One of two hand grips by which an operator steers a crane-hung lifter and two people carry it.

- Datum: the lifter's vertical axis, and the grip's mid-height.
- It stands against a round wall of 232 mm diameter. The wall's top edge is 11 mm above mid-height.
- Two M6 threads in the wall run level and parallel to the grip's centreline, 76 mm either side of it. They start 78 mm from the axis.
- Round each thread stands a spring pin, 10 mm outside and 8 mm inside, reaching out to 98 mm from the axis.
- Load: 250 N, up or down, at the middle of the grip.
- Outdoors, wet, with gritty gloves.
- Room: within 200 mm of the axis.
- 600 a year.

The screws meet the round wall 41 degrees off square, so tightening them tries to slide the legs sideways. The spring pins take that thrust, and each leg has a 10 mm bore for its pin, 1 mm deeper than the pin reaches.

I mill the grip from 6061-T6 plate, 20 mm thick, and powder-coat it. The legs are 16 mm wide, which leaves 3 mm beside the pin. With the bar's centre 172 mm from the axis, 250 N bends each leg with about 10.5 Nm at its root: roughly 11 MPa, which 6061-T6 bears easily.

The screw heads seat 116 mm from the axis, sunk in 11 mm counterbores. Their tops lie about 43 mm down, within reach of a hex key's long arm. The bar is 12 mm deep, with edges rounded to 3 mm for the hand. Cut corners and round inside corners suit the cutter.

The reach of 178 mm leaves 50 mm for fingers at the middle, widening toward the legs. A finger in a thick glove is about 25 mm thick, and a gloved hand wants about 50 mm. A reach of 148 mm would keep the lever smaller, but leave only 20 mm, where gloved fingers jam or don't go in. The grip's corners lie 189 mm from the axis, within the room.

The part in OpenSCAD (millimetres):

```openscad
// Handle.

$fn = 96;

CLEAR_6 = 6.6;  // clearance hole
BARREL_D = 232;
HEAD_SEAT_D = 11;
GRIP_W = 168;
GRIP_REACH = 178;  // leaves 50 for gloved fingers
GRIP_LEG = 16;
GRIP_BAR = 12;
GRIP_T = 20;
GRIP_R = 3;
GRIP_CORNER = 21;
GRIP_NOOK = 12;
GRIP_TIP = 82;
GRIP_SEAT = 116;
GRIP_SPOT = 78;
DOWEL_D = 10;
DOWEL_L = 20;
DOWEL_ROOM = 1;
GRIP_X = (GRIP_W - GRIP_LEG) / 2;

OUTER_R = 5;
INNER_R = 10;
STEPS = 16;  // facets across an edge fillet
eps = 0.01;

// One edge of the handle's plan, from leg to leg: the hull of a round child in each corner.
module grip_side(x, y, cut, radius) {
    t = radius * tan(22.5);
    hull()
        for (side = [-1, 1])
            for (c = [[x - radius, -GRIP_X],
                      [x - radius, cut - y + t],
                      [x - cut - t, radius - y]])
                translate([side * c[0], c[1], 0])
                    children();
}

// A disc with both rims rounded.
module round_disc(radius, height, rim) {
    rotate_extrude()
        polygon(concat(
            [[0, -height / 2]],
            [for (i = [0:STEPS]) let (a = -90 + 90 * i / STEPS)
                [radius - rim + rim * cos(a), -height / 2 + rim + rim * sin(a)]],
            [for (i = [0:STEPS]) let (a = 90 * i / STEPS)
                [radius - rim + rim * cos(a), height / 2 - rim + rim * sin(a)]],
            [[0, height / 2]]
        ));
}

module outer() {
    grip_side(GRIP_W / 2, GRIP_REACH, GRIP_CORNER, OUTER_R)
        round_disc(OUTER_R, GRIP_T, GRIP_R);
}

module inner_side() {
    grip_side(GRIP_W / 2 - GRIP_LEG, GRIP_REACH - GRIP_BAR, GRIP_NOOK, INNER_R)
        children();
}

function flare_z(i) = GRIP_T / 2 - GRIP_R + GRIP_R * sin(90 * i / STEPS);
function flare_r(i) = INNER_R + GRIP_R * (1 - cos(90 * i / STEPS));

// The opening between the legs, flared to round its edges.
module inner() {
    inner_side()
        cylinder(r = INNER_R, h = GRIP_T + 2 * eps, center = true);
    for (m = [0, 1])
        mirror([0, 0, m])
            for (i = [0:STEPS - 1])
                inner_side() {
                    translate([0, 0, flare_z(i)])
                        cylinder(r1 = flare_r(i), r2 = flare_r(i + 1), h = flare_z(i + 1) - flare_z(i));
                    translate([0, 0, flare_z(i + 1)])
                        cylinder(r = flare_r(i + 1), h = GRIP_T / 2 + eps - flare_z(i + 1));
                }
}

module handle() {
    difference() {
        outer();
        inner();

        // leg tips
        translate([-GRIP_W, -GRIP_TIP, -GRIP_T])
            cube([2 * GRIP_W, GRIP_TIP, 2 * GRIP_T]);
        cylinder(d = BARREL_D, h = GRIP_T + 2 * eps, center = true, $fn = 384);

        for (x = [-GRIP_X, GRIP_X]) {
            // screw with a sunk head
            translate([x, -GRIP_SEAT, 0])
                rotate([90, 0, 0])
                    cylinder(d = HEAD_SEAT_D, h = GRIP_REACH - GRIP_SEAT + eps);
            translate([x, -GRIP_SEAT - eps, 0])
                rotate([-90, 0, 0])
                    cylinder(d = CLEAR_6, h = GRIP_SEAT - GRIP_SPOT);

            // dowel
            translate([x, -GRIP_SPOT, 0])
                rotate([90, 0, 0])
                    cylinder(d = DOWEL_D, h = DOWEL_L + DOWEL_ROOM);
        }
    }
}

handle();
```
